The slewing bearing of a truck-mounted crane sits in a welded base. Two legs, 1,150 mm to either side of the slewing axis, push up on that base with up to 105 kN each. This part carries their moment round the bearing. Heights count from the floor plate's top.

- It stands on the floor plate and meets a top plate, whose underside is at 162 mm and whose opening is Ø850.
- The bearing's seat is Ø824 and 33 mm high. A 10 mm fillet weld round its foot must stay clear.
- The bearing is Ø820, from 33 to 108 mm. Its grease nipples face +x and must be reached through a Ø105 hand hole in the front web, centred at 83 mm.
- That web's inner face is 437 mm from the axis; the part may touch it.
- Road dirt and salt water; 60 a year.

The legs' moment is large here: 105 kN × (1.15 − 0.437) m = 75 kN m. A continuous ring between floor and top plate closes the base into a box round the bearing, where separate ribs would leave the plates to bend.

The inside is Ø850, in line with the top plate's opening. From the seat's edge that gives 13 mm, so the 10 mm fillet keeps 3 mm of air. The front web allows 437 mm outside, which leaves room for 12 mm plate. The height is the full 162 mm.

S355 plate is cut flat with its window and two drain notches, rolled, and closed with one weld. That weld lies opposite the window, away from the cuts. The window is 90 × 90 mm with 30 mm corners. It starts 2 mm above the seat and is centred at 80 mm, behind the hand hole. After welding, the wall is painted with the base.

Salt water that runs off the bearing collects in the 13 mm gutter round the seat. Without a drain it would stand there up to the window's lower edge at 35 mm, which is 2 mm above the joint between seat and bearing. So the wall's lower edge has two half-round notches of 15 mm radius, 45° to either side of the window. They let the water out to the floor plate's Ø28 drains in the front corners, and the weld at the wall's foot must leave them open.

The model, in CadQuery:

```python
"""Ring wall."""

import cadquery as cq

LIGHT = 6
PLATE = 12
HEAVY = 20
THICK = 40
FLOOR_Z = 855
DECK_Z = 1055
FLOOR_TOP, WEB_TOP = FLOOR_Z + HEAVY, DECK_Z - LIGHT
RAIL_Z = WEB_TOP - PLATE
WALL_D, WALL_WINDOW = 850, (90, 90, 30)  # inside the rolled wall round the slew ring, which takes the legs' moment
PILOT_H = 7
SEAT_TOP = FLOOR_TOP + THICK - PILOT_H
NOTCH_R, NOTCH_ANGLE = 15, 45  # half-round drains at the wall's foot, to either side of the window; the weld leaves them open


width, height, corner = WALL_WINDOW
wall = cq.Workplane("XY").circle(WALL_D / 2 + PLATE).circle(WALL_D / 2).extrude(RAIL_Z - FLOOR_TOP)

window = cq.Workplane("YZ", origin=(0, 0, SEAT_TOP - FLOOR_TOP + 2 + height / 2)).rect(width, height).val()
window = window.fillet2D(corner, window.Vertices())
sections = []
for x in (WALL_D / 2 - PLATE, WALL_D / 2 + 2 * PLATE):
    widen = cq.Matrix([[1, 0, 0, x], [0, 2 * x / (WALL_D + PLATE), 0, 0], [0, 0, 1, 0]])
    sections.append(window.transformGeometry(widen))
wall = wall.cut(cq.Workplane(obj=cq.Solid.makeLoft(sections)))

notch = cq.Workplane("YZ", origin=(WALL_D / 2, 0, 0)).circle(NOTCH_R).extrude(2 * PLATE, both=True)
for turn in (-NOTCH_ANGLE, NOTCH_ANGLE):
    wall = wall.cut(notch.rotate((0, 0, 0), (0, 0, 1), turn))

result = wall
```
